An ultrasonic sensor looks out of a robot's front, and children poke it: up to 30 N on one of its two cans, 13 mm off centre. Design what backs it.

Datum: level with the body's lower edge, in the plane of the sensor board's back, y to the rear. The board is 45 x 20 x 1.6 mm, its centre at z 19.5, and rests in front on shoulders of the body, which stand from x 19.25 outward on each side and run down to the lower edge. Beside it the body has upright grooves, open below, from x 22.9 to 26.15 on each side and from y -0.2 to 2.8, ending at z 30. Pilots for 2.2 mm screws enter the lower edge at (±31, -1.6). The front wall's inside is at y -6.

Leave the middle 30 mm free up to z 5 for capacitors, and the board's back free for its plug. Nothing, screw heads included, may hang below z -3.9. One per robot, 200 a year.

The grooves can take the push if something stiff bridges from them to the board. So two fingers slide up from below, 6.5 mm wide and 2.6 thick, half in the groove and half behind the board's edge. The board's middle stays free for its plug.

A can 13 mm off centre puts about 24 N on the nearer finger. Over the 3.4 mm from board to groove that is 82 N mm, on a section 19.5 mm high: 82 / (19.5 x 2.6²/6) = 4 MPa.

The fingers end at z 29 with chamfered tips that find their way behind the board. Feet 2 mm thick take the screws, whose heads end at z -3.8. A 3 mm shelf joins the fingers just under the board, and the opening below it is 34.5 mm wide and reaches z 6, over the capacitors.

It is PLA, printed solid on its back, so that the layers run along the fingers and they don't split off.

The model, in CadQuery:

```python
"""Sensor clip. Two fingers slide up the body's grooves and keep the sensor's board on its shoulders. Origin: level with the body's lower edge, in the plane of the board's back"""

import cadquery as cq

PUSH = 0.2
LEAD_IN = 0.5
CLEAR_22 = 2.5
BODY_Z = 44
BODY_L = 98
BODY_WALL = 1.6
EYE_Z = 63.5
PCB_T = 1.6
CAN_H = 12
CAN_OUT = 6
SONAR_L, SONAR_H = 45, 20
SONAR_Y = -BODY_L / 2 - CAN_OUT + CAN_H  # front of its board
CLIP_BAR_Z = 50
CLIP_BAR = 3
CLIP_FOOT = 2
CLIP_L = 68
CLIP_FINGER = 2.6
CLIP_LAP = 3.25
CLIP_SCREW_X, CLIP_SCREW_Y = 31, -43
BASE = (True, True, False)
SIDES = (1, -1)

back = SONAR_Y + PCB_T
front, inside = -BODY_L / 2 + BODY_WALL + PUSH - back, SONAR_L / 2 - CLIP_LAP
clip = (
    cq.Workplane("XY")
    .pushPoints([(k * (inside + CLIP_L / 2) / 2, (front + CLIP_FINGER) / 2) for k in SIDES])
    .rect(CLIP_L / 2 - inside, CLIP_FINGER - front)
    .extrude(-CLIP_FOOT)
    .pushPoints([(k * CLIP_SCREW_X, CLIP_SCREW_Y - back) for k in SIDES])
    .circle(CLEAR_22 / 2)
    .cutBlind(-CLIP_FOOT)
    .pushPoints([(k * SONAR_L / 2, CLIP_FINGER / 2) for k in SIDES])
    .box(2 * CLIP_LAP, CLIP_FINGER, EYE_Z + SONAR_H / 2 - LEAD_IN - BODY_Z, centered=BASE)
    .edges(">Z")
    .edges("<Y")
    .chamfer(LEAD_IN)
    # A shelf joins the fingers, under the board and above the capacitors
    .pushPoints([(0, (CLIP_FINGER - PCB_T + PUSH) / 2)])
    .box(SONAR_L, CLIP_FINGER + PCB_T - PUSH, CLIP_BAR_Z + CLIP_BAR - BODY_Z, centered=BASE)
    .pushPoints([(0, (front + CLIP_FINGER) / 2)])
    .box(2 * (inside - PUSH), CLIP_FINGER - front, CLIP_BAR_Z + CLIP_BAR - BODY_Z, centered=BASE)
)
opening = (
    cq.Workplane("XZ")
    .rect(2 * (inside - CLIP_FOOT), 2 * (CLIP_BAR_Z - BODY_Z))
    .extrude(-front, both=True)
    .edges("|Y")
    .fillet(CLIP_FOOT)
)

result = clip.cut(opening)
```
